This is the floor of a six-rotor training aircraft's centre frame. Arms, legs, electronics and a hanging load all fasten to it. Datum: its centre, x to the right, y to the nose.

- Six hinge bases, every 60 degrees from +x: M3 screws 151 and 157 mm out along the arm's line, 18.5 mm either side of it. Each base pulls outward with 410 N.
- A folding arm's tail, 30 mm wide, sweeps through the plate's plane in to radius 161 mm.
- Leg sockets: M4 at x ±55.4 and ±70.4, y ±66 and ±84. A landing puts 530 N on one side.
- Load of 2.5 kg, at 3 g: four M4 clinch nuts at (±55, ±38), in 5.4 mm holes.
- M3 at (±132, ±105) and (±40, ±23); 2.9 mm tapping screws at (±29, −163).
- Lead passages: 22 × 6 mm at y −163, and 12 × 5 mm at y −154.
- Taped on top, on solid sheet: six speed controllers, 60 × 28 mm, centred 122 mm out midway between the arms, long side across, which shed heat into the plate; a power module, 40 × 28.5 mm, at y 166; a receiver, 47 × 25 mm, at y −186.
- Room: a hexagonal shell, 370 mm wide and 424 mm nose to tail.
- 60 a year.

The arms' pull lies in this plate's own plane, so a flat sheet carries it well. A landing and the hanging load also push across the sheet, and its bending there is to be drop tested. The 410 N from a hinge base spreads over four screws: 103 N on 3 × 2 mm of hole wall is 17 MPa. I take 2 mm 7075-T6, laser cut and anodised; every feature is then an outline and needs no tool. But this sheet is about 87 HRB, and common steel clinch nuts are made for 80 at most: they would grip poorly, and could spin or drop out. So the load's four nuts are the hardened stainless kind for sheet up to 90 HRB, pressed in after anodising; they take the same 5.4 mm holes.

The outline follows the shell as a rounded hexagon, 362 mm wide and about 415 mm long. Six notches, 32.6 mm wide, start at radius 160 mm and leave the arm tails 1 mm or more.

A 72 mm eye in the middle and eight rounded windows take out weight. They stay clear of the hinge screws, the leg sockets and the load's nuts, so solid bands join those points. Screw holes are 3.4 and 4.5 mm, which gives M3 and M4 some play to line up the frame.

The part in CadQuery (millimetres):

```python
"""Lower plate."""

import math
import cadquery as cq

M3_CLEAR = 3.4
M4_CLEAR = 4.5
RING_PLAN = (184, 100, 240, 30, 115)  # half width, half length of the side, nose point, corner radius, nose radius
POST_XY = (132, 105)  # M3 screws, from below into the frame spacers
PLATE = 2
LOWER_Z = 519
PLATE_INSET = 3
LOWER_WINDOWS, LOWER_EYE = [((102, 0), (72, 52, 12)), ((0, 77), (80, 48, 12)), ((157, 58), (26, 54, 10))], 72  # centre in one quarter; sizes and corner
AERIAL_SLOT = (22, 6)
PAYLOAD_XY, CLINCH_HOLE = (55, 38), 5.4  # four M4 clinch nuts, hardened stainless for sheet up to 90 HRB, from which ballast or a tank hangs under the plate
BOARD_POST = (40, 23)
LAMP_HOLE_Y = -154
GROMMET_SLOT = (12, 5)
AERIAL_Y = -163
AERIAL_SCREW_X = 29
ARMS = [60 * k for k in range(6)]
FOLD_R = 174
FORK_W = 30.6
BASE_SCREW_Y = 18.5
BASE_FOOT_SCREWS = (-23, -17)
NOTCH_X = -14
SKID_X, SKID_Z, LEG_Y, SPLAY = 266, 25, 75, 22.5
LEG_SCREWS = [(x, y) for x in (-6, 9) for y in (9, -9)]  # the last is a post, which ties the socket to the upper plate


def sin(degrees):
    return math.sin(math.radians(degrees))


def cos(degrees):
    return math.cos(math.radians(degrees))


def tan(degrees):
    return math.tan(math.radians(degrees))


def corners(x, y):
    return [(x, y), (-x, y), (-x, -y), (x, -y)]


def lozenge(a, b, c, corner, nose, inset=0.0):
    """The shell's rounded hexagon, drawn in by inset."""
    flank = math.degrees(math.atan2(c - b, a))
    c -= inset / cos(flank)
    a -= inset
    b = c - a * tan(flank)
    return (
        cq.Workplane("XY")
        .polyline([(a, -b), (a, b), (0, c), (-a, b), (-a, -b), (0, -c)])
        .close()
        .extrude(PLATE)
        .edges("|Z and (<Y or >Y)")
        .fillet(nose - inset)
        .edges("|Z and (<X or >X)")
        .fillet(corner - inset)
    )


def rounded_block(width, height, corner):
    return cq.Workplane("XY").rect(width, height).extrude(PLATE).edges("|Z").fillet(corner)


def swung(x, z, degrees):
    """A point turned about the origin, from the first axis toward the second; here x and y."""
    return x * cos(degrees) - z * sin(degrees), x * sin(degrees) + z * cos(degrees)


def on_arms(points):
    """Points given from a fold pin, on all six arms."""
    return [swung(FOLD_R + x, y, a) for a in ARMS for x, y in points]


def both_cheeks(xs):
    return [(x, y) for x in xs for y in (-BASE_SCREW_Y, BASE_SCREW_Y)]


def both_sides(x, y):
    return [(x, y), (-x, y)]


LEG_TOP = (LOWER_Z - SKID_Z) / cos(SPLAY)  # where the leg's axis meets the lower plate
LEG_X = SKID_X - LEG_TOP * sin(SPLAY)
LEG_HOLES = [point for x, y in LEG_SCREWS[:-1] for point in corners(LEG_X + x, LEG_Y + y)]
LEG_POSTS = corners(LEG_X + LEG_SCREWS[-1][0], LEG_Y + LEG_SCREWS[-1][1])


def lower_plate():
    plate = lozenge(*RING_PLAN, inset=PLATE_INSET)

    notch = rounded_block(40, FORK_W + 2, 1).translate((FOLD_R + NOTCH_X + 20, 0, 0))
    for angle in ARMS:
        plate = plate.cut(notch.rotate((0, 0, 0), (0, 0, 1), angle))

    for centre, size in LOWER_WINDOWS:
        window = rounded_block(*size)
        for x, y in sorted(set(corners(*centre))):
            plate = plate.cut(window.translate((x, y, 0)))

    return (
        plate.faces(">Z")
        .workplane(origin=(0, 0, 0))
        .pushPoints([(0, 0)])
        .hole(LOWER_EYE)
        .pushPoints([(0, AERIAL_Y)])
        .slot2D(*AERIAL_SLOT)
        .cutThruAll()
        .pushPoints([(0, LAMP_HOLE_Y)])
        .slot2D(*GROMMET_SLOT)
        .cutThruAll()
        .pushPoints(on_arms(both_cheeks(BASE_FOOT_SCREWS)) + corners(*POST_XY) + corners(*BOARD_POST) + both_sides(AERIAL_SCREW_X, AERIAL_Y))
        .hole(M3_CLEAR)
        .pushPoints(LEG_HOLES + LEG_POSTS)
        .hole(M4_CLEAR)
        .pushPoints(corners(*PAYLOAD_XY))
        .hole(CLINCH_HOLE)
    )


result = lower_plate()
```
